The upper body of a waitress robot needs a magenta shell with puffed sleeves. Measure from the robot's axis at waist level, y to the back. The shell drops over a frame: a waist plate 166 by 112 mm with 50 mm corners, centred at y 8, and a neck plate whose top is at z 290, with M5 threads at x ±30, y -25 and a 25 mm tube between them. Arms 47.6 mm across enter from below at x ±159, y 15, up to z 171. Shoulder blocks, 142 by 50 mm, reach x ±176 between z 173 and 223 and go in after the shell. The back takes a touch screen (body 152 by 88, screws on 168 by 76) and panel buttons of 22, 19 and 19 mm. A name badge hangs on an 18 mm magnet at the chest. Guests touch and spill on it. 100 a year.

This is a closed, rounded, hollow shape at 100 a year, which suits rotational moulding: one piece of PA6 with a 4 mm wall and no seam across the chest. The openings are routed afterwards and the shell is painted.

The sleeves are 120 mm across, so they swallow the shoulder blocks and make the shell 408 mm wide. Their undersides have 50 mm holes, 1.2 mm clear of the arms all round. The waist opening is 0.5 mm larger than the plate on every side, so the plate centres the shell, and two screws at the neck hold it down.

The back is cut flat at y 86 because the screen needs a plane. Its opening, 154 by 90 mm, also lets the 142 by 50 mm shoulder blocks through. The button holes are 0.3 mm over size, and an 18.1 mm hole in the chest seats the magnet.

The part in build123d (millimetres):

```python
"""Bodice. Here z is measured from the floor, so the waist, z 0 in the brief, lies at z 1020."""

import functools
from math import atan2, cos, degrees, exp, hypot, radians, sin
from build123d import *

WAIST_Z = 1020
WAIST_Y = 8
BODICE_WALL, NECK_Y, NECK_Z, NECK_HOLE_D = 4, -25, 1314, 32
TORSO_ROWS = [(WAIST_Z, 96, -69, 84, 2.1, 2.1), (1060, 97, -72, 92, 2.2, 2.5), (1110, 108, -83, 101, 2.4, 3.0), (1160, 121, -97, 107, 2.6, 3.2),
              (1205, 126, -102, 108, 2.7, 3.2), (1245, 122, -97, 104, 2.7, 3.2), (1270, 113, -86, 88, 2.5, 2.9), (1287, 100, -77, 62, 2.3, 2.4),
              (1299, 80, -72, 44, 2.2, 2.1), (1308, 62, -69, 32, 2.2, 2), (NECK_Z, 51, -67, 26, 2.2, 2)]
BUST_Z, BUST_RISE, BUST_H, BUST_ANGLE, BUST_SPREAD = 1174, 39, 56, 32, 28  # the last two in degrees
BACK_Y = 86  # flat of the back
SLEEVE_X, SLEEVE_RIM_R, SLEEVE_BLEND = 144, 7, 7
SLEEVE_PROFILE = [(57, 1180), (60, 1209), (58, 1240), (50, 1269), (38, 1288), (21, 1301), (0, 1306)]  # radius, z
BADGE_X = 61
BADGE_Z = 1259
BADGE_MAGNET = (18, 6)
SCREEN_Z = 1200
SCREEN_BODY = (152, 88, 18)
SCREEN_HOLES = (168, 76)
BUTTON_Z = 1108
BUTTON_X = 30
STOP_D = 22
POWER_D = 19
RELEASE_Z = 1066  # a third button, of the power button's size, frees the brakes while it is held
ARM_X = 159
ARM_Y = 15
ARM_SOCKET_D = 50
WAIST_PLATE_SIZE = (166, 112, 50)
NECK_SCREW_X = 30
SIDES = (1, -1)
CLEAR = {3: 3.4, 4: 4.5, 5: 5.5, 6: 6.6, 8: 9}  # clearance holes


def corners(width, depth, x=0, y=0):
    return [(x + i * width / 2, y + j * depth / 2) for j in (-1, 1) for i in (-1, 1)]


def polar(radius, angle):
    return radius * cos(radians(angle)), radius * sin(radians(angle))


def at(x, y, z, way=(0, 0, 1), across=None):
    """A place whose z axis points that way."""
    return Location(Plane((x, y, z), x_dir=across, z_dir=way))


def eased(rows, count):
    """So many rows at even steps, on curves that pass through the given ones and never overshoot them."""
    steps = [hypot(b[0] - a[0], b[1] - a[1]) for a, b in zip(rows, rows[1:])]
    rates = [[(v - u) / h for u, v in zip(a, b)] for a, b, h in zip(rows, rows[1:], steps)]
    slopes = [rates[0], *([2 * p * q / (p + q) if p * q > 0 else 0 for p, q in zip(a, b)] for a, b in zip(rates, rates[1:])), rates[-1]]
    out = []
    for i in range(count):
        s, k = i * sum(steps) / (count - 1), 0
        while k < len(steps) - 1 and s > steps[k]:
            s, k = s - steps[k], k + 1
        t, h = s / steps[k], steps[k]
        out.append([(1 + 2 * t) * (1 - t) ** 2 * a + t * (1 - t) ** 2 * h * p + t * t * (3 - 2 * t) * b + t * t * (t - 1) * h * q
                    for a, b, p, q in zip(rows[k], rows[k + 1], slopes[k], slopes[k + 1])])
    return out


def inset(rings, wall):
    """Level rings of points, moved one wall inward along the normal of their surface. The end rings stay level, one wall inside the ends."""
    if not wall:
        return rings
    out = []
    for k, ring in enumerate(rings):
        below, above, moved = rings[max(k - 1, 0)], rings[min(k + 1, len(rings) - 1)], []
        for i, point in enumerate(ring):
            rise = above[i] - below[i]
            inner = point - (ring[(i + 1) % len(ring)] - ring[i - 1]).cross(rise).normalized() * wall
            if k in (0, len(rings) - 1):
                inner += rise * ((point.Z + (-wall if k else wall) - inner.Z) / rise.Z)
            moved.append(inner)
        out.append(moved)
    first, last = out[0][0].Z + abs(wall) / 2, out[-1][0].Z - abs(wall) / 2
    return [out[0], *(ring for ring in out[1:-1] if all(first < p.Z < last for p in ring)), out[-1]]


def lofted(rings):
    """A smooth solid through closed rings of points."""
    return Solid.make_loft([Wire([Edge.make_spline(ring, periodic=True, parameters=list(range(len(ring) + 1)))]) for ring in rings])


def oval(z, half, front, back, front_fullness=2, back_fullness=2, count=24):
    """A ring of points that starts at the back. Fullness 2 is an ellipse; more swells it toward a rectangle."""
    ring = []
    for k in range(count):
        across, along = -sin(radians(360 * k / count)), cos(radians(360 * k / count))
        depth, n = (back, back_fullness) if along > 0 else (-front, front_fullness)
        reach = (abs(across) ** n + abs(along) ** n) ** (-1 / n)
        ring.append(Vector(half * reach * across, depth * reach * along, z))
    return ring


def spot_on(body, start, way):
    """The place where a ray from outside first meets a body; its z axis is the normal there and its x axis is level."""
    point, normal = min(body.find_intersection_points(Axis(start, way)), key=lambda hit: (hit[0] - Vector(start)).length)
    return at(*point, normal, Vector(0, 0, 1).cross(normal))


def torso_ring(z, *row):
    ring = []
    for point in oval(z, *row, 48):
        angle = degrees(atan2(point.X, -point.Y))
        bust = sum(BUST_RISE * exp(-((angle - side * BUST_ANGLE) / BUST_SPREAD) ** 2 - ((z - BUST_Z) / BUST_H) ** 2) for side in SIDES)
        ring.append(point + Vector(*polar(bust, angle - 90)))
    return ring


def sleeve_body(wall):
    (rim_r, rim_z), top = SLEEVE_PROFILE[0], SLEEVE_PROFILE[-1][1]
    profile = [(r * (1 - wall / rim_r), rim_z + wall + (z - rim_z) * (1 - 2 * wall / (top - rim_z))) for r, z in SLEEVE_PROFILE]
    with BuildPart() as part:
        with BuildSketch(Plane.XZ):
            with BuildLine():
                Spline(*profile, tangents=((0.15, 1), (-1, 0)))
                Polyline(profile[-1], (0, profile[0][1]), profile[0])
            make_face()
        revolve(axis=Axis.Z)
        fillet(part.edges().filter_by(GeomType.CIRCLE).sort_by(Axis.Z)[0], SLEEVE_RIM_R - wall)
    return part.part


@functools.cache
def bodice_body(wall=0):
    """Torso and puffed sleeves as one solid, or the room inside them."""
    puff = sleeve_body(wall)
    with BuildPart() as part:
        add(lofted(inset([torso_ring(*row) for row in eased(TORSO_ROWS, 27)], wall)))
        add([Pos(side * SLEEVE_X, 0) * Rot(0, 0, 90 - side * 90) * puff for side in SIDES])
        creases = [e for e in part.edges().filter_by(GeomType.BSPLINE) if abs(e.center().X) > SLEEVE_X / 2 and e.center().Z > SLEEVE_PROFILE[0][1] - 1]
        fillet(creases, SLEEVE_BLEND + wall)
        split(bisect_by=Plane.XZ.offset(wall - BACK_Y), keep=Keep.TOP)
    return part.part


def on_back(x, z):
    return at(x, BACK_Y, z, (0, 1, 0), (-1, 0, 0))


@functools.cache
def badge_spot():
    """The back of the badge's magnet, which is glued half-way into the wall."""
    return spot_on(bodice_body(), (BADGE_X, -300, BADGE_Z), (0, 1, 0)) * Pos(0, 0, -BADGE_MAGNET[1] / 2)


SCREEN_OPENING, WAIST_OPENING = (SCREEN_BODY[0] + 2, SCREEN_BODY[1] + 2, 5), (WAIST_PLATE_SIZE[0] + 1, WAIST_PLATE_SIZE[1] + 1, WAIST_PLATE_SIZE[2] + 0.5)
BUTTON_HOLES = [(BUTTON_X, BUTTON_Z, STOP_D + 0.3), (-BUTTON_X, BUTTON_Z, POWER_D + 0.3), (0, RELEASE_Z, POWER_D + 0.3)]
NECK_HOLES = [(0, NECK_HOLE_D), (NECK_SCREW_X, CLEAR[5]), (-NECK_SCREW_X, CLEAR[5])]
SLEEVE_RIM_Z, MAGNET_SEAT_D = SLEEVE_PROFILE[0][1], BADGE_MAGNET[0] + 0.1

outer, room = bodice_body(), bodice_body(BODICE_WALL)
holes = [on_back(x, z) * Cylinder(d / 2, 12) for x, z, d in BUTTON_HOLES]
holes += [on_back(x, z) * Cylinder(2, 12) for x, z in corners(*SCREEN_HOLES, y=SCREEN_Z)]  # for M3 inserts
holes += [Pos(side * ARM_X, ARM_Y, SLEEVE_RIM_Z + 2) * Cylinder(ARM_SOCKET_D / 2, 14) for side in SIDES]
holes += [Pos(x, NECK_Y, NECK_Z) * Cylinder(d / 2, 12) for x, d in NECK_HOLES]
holes += [badge_spot() * Cylinder(MAGNET_SEAT_D / 2, 12)]
with BuildPart() as part:
    add(outer)
    add(room, mode=Mode.SUBTRACT)
    add(holes, mode=Mode.SUBTRACT)
    with BuildSketch(Plane(on_back(0, SCREEN_Z))):
        RectangleRounded(*SCREEN_OPENING)
    with BuildSketch(Plane.XY.offset(WAIST_Z)):  # the waist plate is its pilot
        with Locations((0, WAIST_Y)):
            RectangleRounded(*WAIST_OPENING)
    extrude(amount=6, both=True, mode=Mode.SUBTRACT)

result = part.part
```
